- Closes the rear of a small brushed motor; carries its rear bush and both brushes, and insulates them.
- Datum: can's front face z = 0, rear positive.
- Can: 33 outside, 30.6 inside, rim at z = 19.8; notch 1.4 wide, 0.8 deep at 12°; rim tabs 2.4 wide, 0.9 long, bent in by 0.6 at 40° and 220°.
- Bush 5.22 x 3.5, from z = 21; a 2 mm shaft runs through it to the magnet behind.
- Terminals at 12 mm each side of the shaft, at 0° and 180°: tabs 2 x 0.8, each with a 0.2 mm spring tail on its inner face; heads 3.6 wide stop at z = 20.5.
- Brush springs: each arm runs inward from its terminal at z = 17.7 to 20.2, its inner face 5.4 mm from the terminals' centre line; the 0° terminal's arm is on the 90° side, the other's on the 270° side.
- Circuit board: underside at z = 23.3, leads reaching forward to z = 22.6, bore 8.3; a magnet turns from z = 26.
- At assembly, 1 mm pins must reach in from behind and hold the brushes apart.
- Hot motor, 3 A; 30,000 a year.

Brushes, bearing and can must stay in line in a part that insulates. Glass-filled nylon, injection moulded, gives all the pockets in one shot and stays stiff when warm.

A plug 2.5 mm deep centres the cap in the can, and a flange flush with the can's outside lands on its rim. The key is 1.3 wide in the 1.4 notch, so brush timing is held to about a third of a degree. Each staking pocket is backed by a rib, because the bent steel pushes on it.

The bush goes in from inside, 0.05 tight, and stops on a 0.8 mm lip, so it can't creep out of warm nylon toward the turning magnet. The terminal slots are 0.03 under size both ways and grip tab and spring tail together.

Two slots, 1.2 wide, let the assembly pins through. The mould parts on the face where the can's rim lands.

CAD program (FreeCAD, mm):

```python
"""End cap."""

from math import radians, tan
import FreeCAD as App
import Part
from FreeCAD import Vector

LEAD_IN = 0.3
ROOT_R = 0.4
LIP_T = 0.8  # the shoulder that a bush is pressed against
CAN_D, CAN_L = 33, 19.8
CAN_T = 1.2
KEY_ANGLE, KEY_W, KEY_L = 12, 1.4, 0.8
STAKE_ANGLE = 40
STAKE_L = 0.9
CAP_END, NOTCH_W, NOTCH_R = 23.3, 3.6, 14.6
CAP_START, CAP_BORE, CAP_FLOOR_Z, CAP_WALL, CAP_DRAFT = 17.3, 28.4, 21, 1.3, 1
CAP_BOSS_D, HOLDER_Z, HOLDER_X, HOLDER_W = 8, 20.5, 10, 4.6
SPREADER_W, SPREADER_X, SPREADER_Y = 1.2, 4.5, (3.9, 5.3)  # slots in which two 1 mm pins draw the brushes 0.6 clear of the commutator at assembly
MOTOR_BUSH_D = 5.22
MOTOR_BUSH_L = 3.5
CAP_GRIP, CAP_LIP_BORE = 0.05, 3  # the bush's interference in the nylon, and the shaft's hole through the lip
TERMINAL_X = 12
TERMINAL_W = 2
TERMINAL_T = 0.8
TERMINAL_GRIP = 0.03
LEAF_T = 0.2
CAN_BORE = CAN_D - 2 * CAN_T
LEAF_X = TERMINAL_X - TERMINAL_T / 2 - LEAF_T
Z_AXIS = Vector(0, 0, 1)


def edges_at(part, z):
    return [e for e in part.Edges if isinstance(e.Curve, Part.Circle) and abs(e.Curve.Center.z - z) < 1e-4]


def turned(points):
    """A solid of revolution about Z from (radius, height) corners."""
    corners = [Vector(r, 0, z) for r, z in points]
    return Part.Face(Part.makePolygon(corners + corners[:1])).revolve(Vector(), Z_AXIS, 360)


def block(x, length, width, start, end):
    """A box from x outwards, centred on the X axis, from height start to end."""
    return Part.makeBox(length, width, end - start, Vector(x, -width / 2, start))


def drafted(x, length, width, start, end, angle):
    """A block drawn from height start to end; it narrows on the way by the angle."""
    height = abs(end - start)
    inset = height * tan(radians(angle))
    prism = Part.makeWedge(x, 0, -width / 2, -width / 2 + inset, x + inset,
                           x + length, height, width / 2, width / 2 - inset, x + length - inset)
    prism.rotate(Vector(), Vector(1, 0, 0), 90 if end > start else -90)
    prism.translate(Vector(0, 0, start))
    return prism


def pair(shape, angle=0):
    """The shape at the angle about Z, and again opposite."""
    return [shape.rotated(Vector(), Z_AXIS, angle + turn) for turn in (0, 180)]


lean = tan(radians(CAP_DRAFT))
bore, back = CAP_BORE / 2, CAP_FLOOR_Z + CAP_WALL
boss_end, ledge = CAP_FLOOR_Z + MOTOR_BUSH_L + LIP_T, CAN_L - STAKE_L
cap = turned([(0, CAP_FLOOR_Z), (bore - (CAP_FLOOR_Z - CAP_START) * lean, CAP_FLOOR_Z), (bore, CAP_START), (CAN_BORE / 2 - LEAD_IN, CAP_START),
              (CAN_BORE / 2, CAP_START + LEAD_IN), (CAN_BORE / 2, CAN_L), (CAN_D / 2, CAN_L), (CAN_D / 2 - (CAP_END - CAN_L) * lean, CAP_END),
              (bore + 0.6, CAP_END), (bore + 0.4, back), (CAP_BOSS_D / 2, back), (CAP_BOSS_D / 2 - (boss_end - back) * lean, boss_end), (0, boss_end)])
cap = cap.makeFillet(ROOT_R, edges_at(cap, CAP_FLOOR_Z) + edges_at(cap, back))
# The seam of the turned faces goes where a notch and its rib take it away.
cap = cap.rotated(Vector(), Z_AXIS, STAKE_ANGLE)

# Holders for the terminals; the board lies on their backs.
cap = cap.fuse(pair(block(HOLDER_X, CAN_BORE / 2 - HOLDER_X - 0.3, HOLDER_W, HOLDER_Z, CAP_END)))
cap = cap.cut(pair(block(LEAF_X, LEAF_T + TERMINAL_T - TERMINAL_GRIP, TERMINAL_W - TERMINAL_GRIP, HOLDER_Z, CAP_END)))

# Notches that the can's rim is staked into, each backed by a rib.
for end in (CAP_START, CAP_END):
    rib = drafted(NOTCH_R + 0.2 - 1.4, 1.4, NOTCH_W + 1.8, CAP_FLOOR_Z, end, CAP_DRAFT)
    cap = cap.fuse(pair(rib, STAKE_ANGLE))
notch = drafted(NOTCH_R - 0.1, CAN_D / 2 - NOTCH_R + 1, NOTCH_W, CAP_END, ledge, CAP_DRAFT)
cap = cap.cut(pair(notch, STAKE_ANGLE))

# The key that times the brushes to the magnets.
key = block(CAN_BORE / 2 - 0.2, CAN_T + 0.1, KEY_W - 0.1, CAN_L + 0.1 - KEY_L, CAN_L)
cap = cap.fuse(key.rotated(Vector(), Z_AXIS, KEY_ANGLE))

# The bush goes in from inside and stops on a lip, so that it can't creep out of the warm nylon.
bush_r, lip_z = (MOTOR_BUSH_D - CAP_GRIP) / 2, boss_end - LIP_T
cap = cap.cut(turned([(0, CAP_FLOOR_Z), (bush_r + LEAD_IN, CAP_FLOOR_Z), (bush_r, CAP_FLOOR_Z + LEAD_IN), (bush_r, lip_z),
                      (CAP_LIP_BORE / 2, lip_z), (CAP_LIP_BORE / 2, boss_end), (0, boss_end)]))

r, (y1, y2) = SPREADER_W / 2, SPREADER_Y
a, b = Vector(SPREADER_X + r, y1, CAP_FLOOR_Z), Vector(SPREADER_X + r, y2, CAP_FLOOR_Z)
c, d = Vector(SPREADER_X - r, y2, CAP_FLOOR_Z), Vector(SPREADER_X - r, y1, CAP_FLOOR_Z)
outline = Part.Wire([
    Part.LineSegment(a, b).toShape(),
    Part.Arc(b, Vector(SPREADER_X, y2 + r, CAP_FLOOR_Z), c).toShape(),
    Part.LineSegment(c, d).toShape(),
    Part.Arc(d, Vector(SPREADER_X, y1 - r, CAP_FLOOR_Z), a).toShape(),
])
cap = cap.cut(pair(Part.Face(outline).extrude(Vector(0, 0, CAP_WALL))))

result = cap.removeSplitter()
Part.show(result)
```
